Above each pole's contacts a stack of plates has to draw in the arc, chop it into short lengths and cool it, at up to 66 kA at 415 V and 50 kA at 690 V. You design the plate; eleven go into each pole.

Heights are from the seat of the arc chute, widths from the pole's middle. Two insulating cheeks, 2 mm thick, stand with their inner faces at ±24.5 mm. Each has slots 2.1 mm wide and 8.1 mm high for every plate, centred at heights 20 and 54, at a pitch of 4.5 mm. The cheeks must hold together by the plates alone. The chamber's walls are at ±28.5 mm, and a perforated diffuser lies at 76 mm. The moving contact's live horn, 6 mm wide, sweeps through the middle up to a height of 2 mm. Hot gas rises between the plates. Make 132,000 a year.

Steel is the choice because it is magnetic: the arc's own field pulls it toward the metal. A V in the lower edge, 30 mm wide at the mouth and 27 mm deep, puts steel on both sides of the arc and leads it upward into the plate. It also keeps the steel over 9 mm from the live horn.

At 132,000 a year the plate is blanked from DC01 strip and zinc-plated. It is 2 mm thick to suit the slots, which leaves gaps of 2.5 mm for the gas. The body is 49 mm wide and runs from 2 to 68 mm high, so 8 mm stay free under the diffuser for gas to spread.

Two tabs a side pass through the cheeks. Their ends stand out 0.85 mm and are staked from 8 to 9 mm wide, wider than the slot, so the stack holds without screws. They stop about 1 mm short of the chamber's wall.

The model, in CadQuery:

```python
"""Splitter plate, drawn as staked in the chute. It is blanked with straight tabs, TAB_W wide and TAB_L long."""

import cadquery as cq

SIDES = (-1, 1)
SPLITTER_T = 2
SPLITTER_HALF, SPLITTER_H, SPLITTER_FOOT = 24.5, 66, 2
SPLITTER_V = [(0, 34, 2), (5, 18, 8), (14, SPLITTER_FOOT, 2)]
TAB_Z, TAB_W, TAB_L, TAB_SPREAD = (20, 54), 8, 3, 0.5
CHEEK_T = 2


def symmetric(*corners):
    """All corners of an outline from its right half."""
    return [*corners, *[(-c[0], *c[1:]) for c in reversed(corners) if c[0]]]


head = TAB_W / 2 + TAB_SPREAD
tab = [(0, TAB_W / 2), (CHEEK_T, TAB_W / 2), (CHEEK_T, head), (TAB_L - 0.15, head, 0.5)]
tabs = [(SPLITTER_HALF + c[0], z + s * c[1], *c[2:]) for z in TAB_Z for s in SIDES for c in tab[::-s]]
corners = symmetric(
    *SPLITTER_V,
    (SPLITTER_HALF, SPLITTER_FOOT, 1.5),
    *tabs,
    (SPLITTER_HALF, SPLITTER_FOOT + SPLITTER_H, 2),
)

plate = cq.Workplane("XY").polyline([c[:2] for c in corners]).close().extrude(SPLITTER_T)

# a corner (x, y, r) is rounded
for x, y, r in (c for c in corners if len(c) == 3):
    plate = plate.edges("|Z").edges(cq.selectors.NearestToPointSelector((x, y, SPLITTER_T / 2))).fillet(r)

result = plate
```
